Two frames of an egg slicer swing on this pin, which is fixed in the plastic base between them. Everything is measured along the pin from the middle of the base's knuckle.

- Base knuckle: 7.5 mm to each side, moulded bore 4.0 mm. The pin must neither turn nor creep out.
- Frame lugs, two on each side: from 7.7 to 20.3 mm. Bores are 4.5 mm on the near side and 4.1 mm on the far side, before a thin plating.
- The pin goes in from the near side, through all five bores in one push, and must stop at the right depth.
- Both frames swing freely through 100°, without dragging each other.
- Worst load: 255 N on each outer lug, whose inner face is at 14.1 mm, when a frame is forced past its open stop.
- Washed by hand. Nothing may stick out at the sides.
- Needed: 200,000 a year.

Forced open, the pin bends at the knuckle's face: 255 N x 6.6 mm / 6.3 mm³ is at least 265 MPa. Annealed 304 may start to yield at about 205 MPa, so I start from drawn stainless 304 wire and keep the pin solid.

A knurl holds it in the base, which needs no glue or extra clip. The knurl's crests, 4.2 to 4.3 mm, bite into the 4.0 mm bore but pass the 4.5 mm near lugs untouched. It is 13.5 mm long, almost the whole knuckle.

The far end is 4 mm and the near end 4.4 mm, each 0.1 mm under its bores, so both frames run on smooth metal. The step up to 4.4 mm begins at the knuckle's near face and stops the pin at its depth.

At 40 mm long, the pin ends 0.3 mm inside the outer lugs. Both ends are tapered over 1 mm to find the bores. A header forms the steps and points from cut wire, and the knurl is rolled.

CAD program (CadQuery, mm):

```python
"""Hinge pin. Pointed at both ends, with a straight knurl in the middle and a shoulder that stops at the base's knuckle"""

import cadquery as cq

KNUCKLE_HALF = 7.5
PIN_D = 4
PIN_L = 40
PIN_LEAD = (0.4, 1)
KNURL_D, KNURL_L = 4.05, 12  # drawn smooth, at the mean diameter of its teeth, whose crests are 4.2 to 4.3
NEAR_PIN_D = 4.4


def pin_profile():
    """Radius and z, from the far end of the hinge pin to its thicker near end."""
    far, near = ([(KNURL_D / 2, step), (d / 2, step + PIN_LEAD[0]), (d / 2, PIN_L / 2 - PIN_LEAD[1]), (d / 2 - PIN_LEAD[0], PIN_L / 2), (0, PIN_L / 2)]
                 for d, step in ((PIN_D, KNURL_L / 2), (NEAR_PIN_D, KNUCKLE_HALF)))
    return [(r, -z) for r, z in far[::-1]] + near


result = cq.Workplane("XZ").polyline(pin_profile()).close().revolve(360, (0, 0, 0), (0, 1, 0))
```
